- Puts two AA cells in series at one end wall of their holder: it touches the plus pip of one through an eyelet, and presses on the flat minus end of the other.
- The cells' axes are 14.6 apart; measure from the plus cell's axis.
- On that axis an eyelet clamps the piece to the wall: barrel 2.5, head 5.4 across.
- On the other axis the longest cell, 50.5, stops 3.9 from the wall. Shorter cells must still be pressed firmly.
- Each cell lies in a round bed of 7.25 radius. The ridge between the beds ends 3.85 below the axes.
- Up to 1 A, indoors, with cells changed by hand many times.
- One per holder: 100,000 a year.

One wire can be terminal, link and spring at once, with no joint between them. It is 0.5 spring steel, nickel-plated for contact and coiled on a wire former.

It starts as an eye of 1.6 mean radius, which passes the 2.5 barrel and is caught under the 5.4 head. A straight leg of 14.4 then runs over the ridge and meets the coil's foot at a tangent, which centres the coil on the second cell.

The coil has three open turns at 3.5 pitch and is 11 long when free. The longest cell presses it in by 7.1, and one that is 3 mm shorter still by 4. At about 0.5 N/mm (79,000 x 0.5⁴ / (8 x 7.5³ x 3)) the most is some 3.5 N. The coil narrows from 4.1 to 3.2 mean radius, so it stands on its broad end, and a flat last turn meets the cell.

The model, in FreeCAD:

```python
"""Link spring. Its long leg joins the two cells in series."""

from math import cos, radians, sin, sqrt
import FreeCAD as App
import Part
from FreeCAD import Vector

CELL_PITCH = 14.6
SPRING_WIRE, SPRING_EYE_R, SPRING_FOOT_R, SPRING_TIP_R = 0.5, 1.6, 4.1, 3.2
SPRING_PITCH, SPRING_HALF_TURNS = 3.5, 6
COIL = [(180, SPRING_FOOT_R, 0),
        *[(180, round(SPRING_FOOT_R - (SPRING_FOOT_R - SPRING_TIP_R) * k / SPRING_HALF_TURNS, 1), SPRING_PITCH) for k in range(SPRING_HALF_TURNS)],
        *[(135, SPRING_TIP_R, 0)] * 2]
LINK_LEG = sqrt(CELL_PITCH**2 - (SPRING_FOOT_R - SPRING_EYE_R) ** 2)
EYE = [(135, SPRING_EYE_R, 0)] * 2
LINK_SPRING = [*EYE, LINK_LEG, *COIL]
SPRING_START = Vector(SPRING_EYE_R, 0, SPRING_WIRE / 2)
bends = LINK_SPRING
step = 15


def direction(angle):
    return Vector(cos(radians(angle)), sin(radians(angle)), 0)


at, heading, points = SPRING_START, 90, [SPRING_START]
for bend in bends:
    if isinstance(bend, tuple):
        angle, radius, pitch = bend
        for _ in range(angle // step):
            chord = 2 * radius * sin(radians(step / 2))
            at = at + direction(heading + step / 2) * chord + Vector(0, 0, pitch * step / 360)
            heading += step
            points.append(at)
    else:
        points += [at + direction(heading) * (bend * k / step) for k in range(1, step + 1)]
        at = points[-1]

curve = Part.BSplineCurve()
curve.interpolate(points)
path = curve.toShape()
profile = Part.Circle(SPRING_START, path.tangentAt(path.FirstParameter), SPRING_WIRE / 2)
wire = Part.Wire(path).makePipeShell([Part.Wire(profile.toShape())], True, False)

result = wire
Part.show(result)
```
